In a tapping head, one body joins motor, gearbox, wrist and grip. Heights run up the spindle axis from the gearbox's shoulder. The gearbox, 90 mm across, enters with a 69.9 mm spigot 15.3 mm high; it has eight M5 screws on a 78 mm circle and two 5 mm dowels on 80 mm. On the spigot lies a 1 mm thrust plate with two 5.7 mm wide ears, which must not turn and needs backing above the planet gears. The motor's flange sits at 65 mm: 70 mm pilot, four M5 on 90 mm. Its 34 mm pinion hub hangs to 27 mm. The wrist bolts to a face 50 mm behind the axis with four M6 at ±20 mm, heights 12 and 33, and two 6 mm dowels at ±20, height 22.5. The grip's face lies opposite: two M5 at ±21, height 28. A cover tube of 112 mm bore slips over and is held by three M4 screws at height 56, in front and at both sides. Inside it the buttons' 4 mm cable runs down to the grip. The head's earth wire ends on the top face under an M4 screw, 45 mm behind the axis and 25 mm to the side. Peak torque is 207 N m; 300 a year.

Spigot, pilot and cover seat must share one axis, so the body is turned from 6061-T6 bar; flats, slots and threads follow on the mill, then black anodising. That film insulates, so the earth screw's thread and a 10 mm spot round it are masked and stay bare. A casting would need the same cuts.

It is 118 mm across and 65 mm high. The lower bore is 70 mm and 16.35 mm deep: spigot, plate and 0.05 mm of play. Above it a 6 mm ledge closes in to 36 mm and backs the thrust plate over the planets. Two slots take the plate's ears. A 64 mm room clears the pinion hub.

The ring gear turns against the body with 207 x 15 / 16 = 194 N m. Two dowels on 80 mm take 194 / 0.08 = 2.4 kN each, over 5 x 8 mm: 61 MPa, within the alloy's strength before screw friction helps.

Both side faces are milled flats, 50 mm from the axis and up to 43 mm high. The M6 threads are 13 mm deep, over twice their diameter, as they are in aluminium.

The model, in CadQuery:

```python
"""Motor mount."""

import math
import cadquery as cq

EAST, WEST, NORTH, SOUTH, UP, DOWN = (1, 0, 0), (-1, 0, 0), (0, 1, 0), (0, -1, 0), (0, 0, 1), (0, 0, -1)
SIDES = (-1, 1)
PITCH = {3: 0.5, 4: 0.7, 5: 0.8, 6: 1, 8: 1.25, 10: 1.5, 12: 1.75}  # ISO 261, coarse
LEAD_IN = 0.5  # chamfer at the mouth of each seat and on each shaft end
PLAY = 0.04  # half of it widens the holes in which dowels slip
POINT_ANGLE = 140  # of the drills


def polar(r, angle, z=0):
    return (r * math.cos(math.radians(angle)), r * math.sin(math.radians(angle)), z)


def circle_of(count, diameter, z=0, first=0):
    return [polar(diameter / 2, first + 360 * k / count, z) for k in range(count)]


TAIL_SCREWS = (40, (12, 33))  # across; heights on the motor mount
TAIL_DOWEL_D, TAIL_DOWEL_L, TAIL_DOWEL_Z = 6, 16, sum(TAIL_SCREWS[1]) / 2  # two dowels between the screws square the head on the wrist and take side loads; the tap's torque pulls on the screws
MOUNT_D, MOUNT_CONE_H, MOUNT_RIM_Z, MOUNT_H, MOUNT_FLAT, MOUNT_FLAT_Z = 118, 12, 30, 65, 50, 43
MOUNT_ROOM_D, MOUNT_NECK_D, MOUNT_LEDGE = 64, 36, 6
HEAD_EARTH_AT = (-45, -25)
WIRE_SLOT_Y, WIRE_SLOT_W, WIRE_SLOT_Z, WIRE_SLOT_X = 8, 8, 22, 44
MOTOR_PILOT = 70
MOTOR_PCD = 90
COVER_T = 3
COVER_SCREW_Z = 56
GRIP_SCREWS = (42, 28)
GEARBOX_D = 90
GEARBOX_PCD = 78
GEARBOX_SCREWS = 8
DOWEL_D = 5
DOWEL_L = 16
DOWEL_PCD = 80
DOWEL_ANGLE = 67.5
RING_SPIGOT_D = 70
RING_SPIGOT = 15.3
PLATE_T = 1
PLATE_EAR_W = 6
PLATE_EAR_R = 38
PLATE_EAR_ANGLE = 112.5
PLATE_PLAY = 0.05


def turned(points):
    """A body of revolution about z through (diameter, z)."""
    return cq.Workplane("XZ").polyline([(d / 2, z) for d, z in points]).close().revolve(360, (0, 0, 0), (0, 1, 0))


def span(size, middle=0):
    return (middle - size / 2, middle + size / 2)


def placed(hole, at, way):
    """The hole at each of these mouths, which face this way."""
    return [hole.val().moved(cq.Plane(origin=p, normal=way).location) for p in at]


def tapped(at, way, d, depth):
    """The room that these blind tapped holes take."""
    core = round(d - PITCH[d] + 0.001, 1)
    drilled = depth + 3 * PITCH[d]
    point = core / 2 / math.tan(math.radians(POINT_ANGLE / 2))
    hole = turned([(0, 0), (d, 0), (d, -depth), (core, -depth), (core, -drilled), (0, -drilled - point)])
    return placed(hole, at, way)


def reamed(at, way, d, depth):
    """The room that these dowel holes take."""
    hole = turned([(0, 0), (d + 2 * LEAD_IN, 0), (d, -LEAD_IN), (d, -depth), (0, -depth)])
    return placed(hole, at, way)


COVER_BORE, REGISTER_H = MOUNT_D - 2 * COVER_T, RING_SPIGOT + PLATE_T + PLATE_PLAY
MOUNT_PROFILE = [
    (RING_SPIGOT_D, LEAD_IN), (RING_SPIGOT_D + 2 * LEAD_IN, 0),
    (GEARBOX_D + 2, 0), (MOUNT_D, MOUNT_CONE_H), (MOUNT_D, MOUNT_RIM_Z), (COVER_BORE - 0.2, MOUNT_RIM_Z),
    (COVER_BORE - 0.2, MOUNT_H - 1), (COVER_BORE - 0.2 - 2, MOUNT_H),
    (MOTOR_PILOT + 2 * LEAD_IN, MOUNT_H), (MOTOR_PILOT, MOUNT_H - LEAD_IN),
    (MOTOR_PILOT, MOUNT_H - 4), (MOUNT_ROOM_D, MOUNT_H - 4), (MOUNT_ROOM_D, REGISTER_H + MOUNT_LEDGE), (MOUNT_NECK_D, REGISTER_H + MOUNT_LEDGE),
    (MOUNT_NECK_D, REGISTER_H), (RING_SPIGOT_D, REGISTER_H),
]
MOUNT_GEARBOX_HOLES = tapped(circle_of(GEARBOX_SCREWS, GEARBOX_PCD), DOWN, 5, 11)
MOUNT_DOWEL_HOLES = reamed(circle_of(2, DOWEL_PCD, 0, DOWEL_ANGLE), DOWN, DOWEL_D + PLAY / 2, DOWEL_L / 2 + 1.5)
MOUNT_MOTOR_HOLES = tapped(circle_of(4, MOTOR_PCD, MOUNT_H, 45), UP, 5, 12)
MOUNT_EARTH_HOLE = tapped([(*HEAD_EARTH_AT, MOUNT_H)], UP, 4, 10)
MOUNT_TAIL_HOLES = tapped([(-MOUNT_FLAT, y, z) for y in span(TAIL_SCREWS[0]) for z in TAIL_SCREWS[1]], WEST, 6, 13)
MOUNT_TAIL_DOWEL_HOLES = reamed([(-MOUNT_FLAT, y, TAIL_DOWEL_Z) for y in span(TAIL_SCREWS[0])], WEST, TAIL_DOWEL_D + PLAY / 2, TAIL_DOWEL_L / 2 + 1.5)
MOUNT_GRIP_HOLES = tapped([(MOUNT_FLAT, y, GRIP_SCREWS[1]) for y in span(GRIP_SCREWS[0])], EAST, 5, 12)
COVER_WAYS = (EAST, NORTH, SOUTH)
MOUNT_COVER_HOLES = [
    hole for x, y, _ in COVER_WAYS for hole in tapped([(x * COVER_BORE / 2, y * COVER_BORE / 2, COVER_SCREW_Z)], (x, y, 0), 4, 9)
]

plate_ears = cq.Workplane("XY").slot2D(2 * PLATE_EAR_R, PLATE_EAR_W, PLATE_EAR_ANGLE).extrude(REGISTER_H)

flats = (
    cq.Workplane("XY")
    .pushPoints([(s * (MOUNT_FLAT + MOUNT_D) / 2, 0) for s in SIDES])
    .rect(MOUNT_D - MOUNT_FLAT, MOUNT_D)
    .extrude(MOUNT_FLAT_Z)
)

# way for the button cable
wire_slot = (
    cq.Workplane("YZ", origin=(WIRE_SLOT_X, WIRE_SLOT_Y, MOUNT_H))
    .slot2D(2 * (MOUNT_H - WIRE_SLOT_Z) + WIRE_SLOT_W, WIRE_SLOT_W, 90)
    .extrude(MOUNT_D / 2)
)

mount = turned(MOUNT_PROFILE).cut(plate_ears).cut(flats).cut(wire_slot)
for hole in (
    MOUNT_GEARBOX_HOLES + MOUNT_DOWEL_HOLES + MOUNT_MOTOR_HOLES + MOUNT_EARTH_HOLE
    + MOUNT_TAIL_HOLES + MOUNT_TAIL_DOWEL_HOLES + MOUNT_GRIP_HOLES + MOUNT_COVER_HOLES
):
    mount = mount.cut(cq.Workplane(obj=hole))

result = mount
```
